- Two of these plates, one on each side of a grapple jaw's mid-plane, form the lever through which that jaw drives the other.
- Datum: the jaw's hub axis and mid-plane; x toward the jaw's tip, z up.
- Hub: 80 outside diameter, with an 84 shoulder that ends 10 from the mid-plane.
- Link boss: 66 outside diameter, centred at (−33.2, −78.2), with a 70 shoulder that also ends at 10. The boss ends at 37, and a moving link begins at 37.5.
- A cross tube of 55 outside diameter passes at (164, −114).
- The lever's angle to the jaw must be right before anything is welded.
- Load: up to 55 kN on each plate at the link boss, mostly square to the lever.
- 300 a year.

The lever is flat and everything it meets is round, so a laser-cut plate of weldable S355 does the job. At 20 thick it fills 10 to 30 from the mid-plane. That leaves 7 of the link boss outside it for a weld, clear of the link.

Holes of 80.4 and 66.4 slide over hub and boss and stop at their shoulders, which sets the plate's distance from the mid-plane.

The outline runs on to the cross tube and ends in a fork, cut to a 55.4 circle. With 0.2 of play at either end of a 200 mm reach, the fork sets the lever's angle to within about 0.1°, with no jig. Welded there, it also carries load into the tube.

Round the link boss 9.8 of plate is left. If the boss pulled on that ring alone it would see 55,000 / (2 × 9.8 × 20) = 140 MPa.

The part in build123d (millimetres):

```python
"""Narrow ear. The links' lever; the fork of its tail on the large cross tube sets its angle to the jaw.

Drawn flat, with the hub's axis at (98, 422) instead of the origin; the brief's z is y here, and the thickness runs from z = 0 to 20.
"""

from math import asin, atan2, cos, degrees, dist, radians, sin
from build123d import *

def polar(centre, radius, angle):
    return (centre[0] + radius * cos(radians(angle)), centre[1] + radius * sin(radians(angle)))


def heading(a, b):
    return degrees(atan2(b[1] - a[1], b[0] - a[0]))


NARROW_PIVOT = (98, 422)
EAR, EAR_ANGLE = 85, 247  # the links' lever on the narrow jaw
NARROW_LINK = polar(NARROW_PIVOT, EAR, EAR_ANGLE)
HUB_D = 76
LARGE_TUBE, MIDDLE_TUBE, SMALL_TUBE = (55, 35), (44, 26), (36, 20)  # outside, bore
LARGE_TUBE_AT, MIDDLE_TUBE_AT, SMALL_TUBE_AT = (-231, 336), (-347, 265), (-440, 178)
NARROW_TUBES_AT = [(262, 308), (415, 225)]
WELD_PLAY = 0.4
WIDE_POCKETS = [(LARGE_TUBE_AT, LARGE_TUBE[0] + WELD_PLAY), (MIDDLE_TUBE_AT, MIDDLE_TUBE[0] + WELD_PLAY), (SMALL_TUBE_AT, SMALL_TUBE[0] + WELD_PLAY)]
NARROW_POCKETS = [(at, d) for at, (_, d) in zip(NARROW_TUBES_AT, WIDE_POCKETS)]
STEP = 4  # on the diameter: hubs and link bosses have shoulders for their ears and tines
RIB_R = 18
NARROW_EAR_T, EAR_HUB_R, EAR_EYE_R, EAR_HOLLOW = 20, 55, 43, (135, 322, -25)
LINK_BOSS_D = 66


def contour(arcs):
    """A face bounded by the arcs and the tangents between them."""
    pairs = list(zip(arcs, arcs[1:] + arcs[:1]))
    ways = [heading(a, b) - degrees(asin((b[2] - a[2]) / dist(a[:2], b[:2]))) for a, b in pairs]
    with BuildSketch() as sketch:
        with BuildLine():
            for (a, b), before, way in zip(pairs, ways[-1:] + ways, ways):
                turn = (way - before) % 360 if a[2] > 0 else -((before - way) % 360)
                ThreePointArc(*(polar(a, a[2], before + turn * f - 90) for f in (0, 0.5, 1)))
                Line(polar(a, a[2], way - 90), polar(b, b[2], way - 90))
        make_face()
    return sketch.sketch


def profile(arcs, thickness, *holes):
    """A plate as it is cut, with its holes as (place, diameter)."""
    with BuildPart() as part:
        extrude(contour(arcs), thickness)
        for at, d in holes:
            with Locations(at):
                Hole(d / 2)
    return part.part


arcs = [(*NARROW_PIVOT, EAR_HUB_R), (*NARROW_LINK, EAR_EYE_R), EAR_HOLLOW, (*NARROW_TUBES_AT[0], RIB_R)]

result = profile(arcs, NARROW_EAR_T, NARROW_POCKETS[0], (NARROW_PIVOT, HUB_D + STEP + WELD_PLAY), (NARROW_LINK, LINK_BOSS_D + WELD_PLAY))
```
